Back half of the control box of a portable 11 kW charging cable; outdoors, IP65, 20,000 a year. Datum: middle of the back's outer face, x lengthwise, z to the front, mm.
- Front half meets it at z 42: round-ended outline 250 x 100, sponge seal 2.5 wide on a 245 x 95 path. Its 10.6 bosses with M4 inserts stand at (±98, ±25) and (11.5, ±20.5); M4 x 10 screws come from behind, and silicone plugs, 10.7 across and 7 long, shut their wells. Its tabs reach down to z 39 just inside the side walls, at x 0, ±34 and ±68.
- Power board 172 x 87, underside z 10. Screws 2.9 at (-81, ±20.5), (80, ±37), (14, 0); holes 14.6 round the middle bosses, as in the control board; slots 3.6 wide on y 0, 35 long at x -58 and -10, 23 long at x 48; notches 3.6 wide and 5 deep in its edge at y -43.5, at x -68 and 0.
- 12.5 cables at z 28 leave both ends through rubber boots with necks 19.6 wide, 21.8 at the seam, dropped in from the front. Saddles at x ±108, screws at y ±13.5, hold 150 N.
- A 3.7 earth core runs along y -42.8, z 36.
- A wheel loads the control board (underside z 42.9) with 450 N over each slot.

The power board, boots and cables enter from the front and the case screws from behind, so one open tub, injection moulded in flame-retardant PC, can carry it all without slides.

- The back is 3 mm thick. The side wall is 4.8 mm at the rim, to bear the seal, and thins toward the back because the outside leans 2.5° and the inside 0.75°.
- The ends are cut flat at x ±123 to seat the boots. U-notches of 9.5 mm radius squeeze the necks by 0.3 mm a side, rising to 1.1 mm at the seam.
- Two cradles per cable bite 1 mm into the sheath. Ribbed bosses beside them take the saddle screws.
- Screw wells leave a 3 mm web under each head. They open inside the seal, so each 9.6 mm mouth squeezes its plug by 0.5 mm a side to keep water out. A rim 1.2 mm high centres the front half's boss with 0.15 mm play.
- Three walls, 3 mm thick at the root, pass through the board's slots and stop 0.1 mm under the control board, so they carry the wheel but don't lift the board.
- Two forks pass through the board's edge notches. Their 3.5 mm slots pinch the 3.7 mm earth core close to the side wall. They stop 0.3 mm under the front half's tabs, which shut the slots.

CAD program (CadQuery, mm):

```python
"""Rear shell."""

from math import radians, tan
import cadquery as cq

DRAFT = 0.6
SCREW_PILOT = {2.9: 2.4, 3.5: 2.9}  # thread-forming screws
CABLE_D, CORE_D = 12.5, 3.7  # 5 x 2.5 mm2, and 0.5 mm2 for the pilot, 450/750 V
BOX_L = 250
BOX_W = 100
BOX_H = 55
WALL = 3
RIM = 4.8
SEAM_Z, ENTRY_X, ENTRY_Z, NOTCH_R = 42, 123, 28, 9.5
TUB_LEAN = 2.5
ROOM_LEAN = 0.75
MIDDLE_SCREWS = [(11.5, y) for y in (-20.5, 20.5)]  # their wells pass through both boards
CASE_SCREWS = [(x, y) for x in (-98, 98) for y in (-25, 25)] + MIDDLE_SCREWS
SCREW_WELL = 13.2
INSERT_BOSS = 10.6
TAB_Z = SEAM_Z - 3
TAB_PITCH = 34
FORKS, FORK_Y, FORK_Z, FORK, FORK_SLOT = (-2 * TAB_PITCH, 0), -42.8, 36, (2.2, 7.2), CORE_D - 0.2
POWER_Z = 10
CONTROL_Z = 42.9
POWER_SCREWS = [(x, side * y) for x, y in ((-81, 20.5), (80, 37)) for side in (-1, 1)] + [(14, 0)]
POWER_POSTS = [(x, y) for x in (-50, -10) for y in (-21, 21)] + [(-80, 0), (-34, 0), (50, -20), (42, 30)]
IN_X = -58
OUT_X = -10
SPINES = [(IN_X, 32), (OUT_X, 32), (48, 20)]
SPINE_T = 3
SADDLE_X = 108
SADDLE_HOLES = (-13.5, 13.5)
SADDLE_DROP = 1
CRADLE_PITCH = 6.4
BITE = 1  # of cradles and saddle alike, so that the cable stays in line with its boot


def at(points, body):
    """Copies of a body, one at each point."""
    return cq.Workplane("XY").pushPoints(points).eachpoint(lambda loc: body.val().moved(loc))


def post(d, tip, root):
    """A drafted boss or core pin on z, d across at its tip."""
    root_r = d / 2 + abs(tip - root) * tan(radians(DRAFT))
    return (
        cq.Workplane("XZ")
        .polyline([(0, tip), (d / 2, tip), (root_r, root), (0, root)])
        .close()
        .revolve(360, (0, 0, 0), (0, 1, 0))
    )


def pad(length, width, root, tip, draft=1):
    """A drafted rib or pocket on z, length x width at its root."""
    narrowing = 2 * abs(tip - root) * tan(radians(draft))
    return (
        cq.Workplane("XY", origin=(0, 0, root))
        .rect(length, width)
        .workplane(offset=tip - root)
        .rect(length - narrowing, width - narrowing)
        .loft()
    )


def clamp_bed(floor, cored_to):
    """Two cradles that bite the sheath and two bosses for a saddle, ribbed against the pull; the cable lies on the x axis."""
    top = -SADDLE_DROP - 0.5
    cradle = pad(2.6, 2 * SADDLE_HOLES[1], floor, top, DRAFT)
    cable = cq.Workplane("YZ", origin=(-CRADLE_PITCH, 0, BITE)).circle(CABLE_D / 2).extrude(2 * CRADLE_PITCH)
    holes = [(0, y) for y in SADDLE_HOLES]
    return (
        cradle.translate((-CRADLE_PITCH / 2, 0, 0))
        .union(cradle.translate((CRADLE_PITCH / 2, 0, 0)))
        .cut(cable)
        .union(at(holes, post(7.2, -SADDLE_DROP, floor)))
        .union(at(holes, pad(14, 2.4, floor, top, DRAFT)))
        .cut(at(holes, post(SCREW_PILOT[3.5] - 0.4, cored_to, 0)))
    )


def tub(inset, floor, lean, radius):
    length, width = BOX_L - 2 * inset, BOX_W - 2 * inset
    narrowing = 2 * (SEAM_Z - floor) * tan(radians(lean))
    return (
        cq.Workplane("XY", origin=(0, 0, SEAM_Z))
        .slot2D(length, width)
        .workplane(offset=floor - SEAM_Z)
        .slot2D(length - narrowing, width - narrowing)
        .loft()
        .faces("<Z")
        .edges()
        .fillet(radius)
        .intersect(pad(2 * (ENTRY_X - inset), 2 * BOX_W, SEAM_Z, -1))  # flat seats for the boots
    )


def cable_seat(radius, x0, x1, flare=0.3):
    """A U round the cable, up to the seam."""
    top = SEAM_Z - ENTRY_Z
    return (
        cq.Workplane("YZ", origin=(x0, 0, 0))
        .moveTo(radius, 0)
        .lineTo(radius + flare, top)
        .lineTo(-radius - flare, top)
        .lineTo(-radius, 0)
        .threePointArc((0, -radius), (radius, 0))
        .close()
        .extrude(x1 - x0)
    )


shell = tub(0, 0, TUB_LEAN, 6).cut(tub(RIM, WALL, ROOM_LEAN, 3))

# supply end, vehicle end
entry = cable_seat(NOTCH_R, -7, 2).translate((ENTRY_X, 0, ENTRY_Z))
shell = shell.cut(entry.rotate((0, 0, 0), (0, 0, 1), 180)).cut(entry)
bed = clamp_bed(WALL - ENTRY_Z, WALL - ENTRY_Z + 1)
for x in (-SADDLE_X, SADDLE_X):
    shell = shell.union(bed.translate((x, 0, ENTRY_Z)))

# wells, with a rim that centres the front shell
shell = (
    shell.union(at(CASE_SCREWS, post(SCREW_WELL, SEAM_Z + 1.2, WALL)))
    .cut(at(CASE_SCREWS, post(8.8, SEAM_Z - WALL, 0)))
    .cut(at(CASE_SCREWS, post(INSERT_BOSS + 0.3, SEAM_Z, BOX_H)))
    .cut(at(CASE_SCREWS, post(4.5, SEAM_Z - WALL, BOX_H)))
)

shell = (
    shell.union(at(POWER_SCREWS, post(6.4, POWER_Z, WALL)))
    .cut(at(POWER_SCREWS, post(SCREW_PILOT[2.9] - 0.1, WALL, POWER_Z)))
    .union(at(POWER_POSTS, post(2.6, POWER_Z, WALL)))
)

for x, length in SPINES:
    shell = shell.union(pad(length, SPINE_T, WALL, CONTROL_Z - 0.1, 0.5).translate((x, 0, 0)))

for x in FORKS:
    shell = shell.union(pad(*FORK, WALL, TAB_Z - 0.3, 0.5).translate((x, FORK_Y, 0)))
    shell = shell.cut(cable_seat(FORK_SLOT / 2, -FORK[0], FORK[0]).translate((x, FORK_Y, FORK_Z)))

result = shell
```
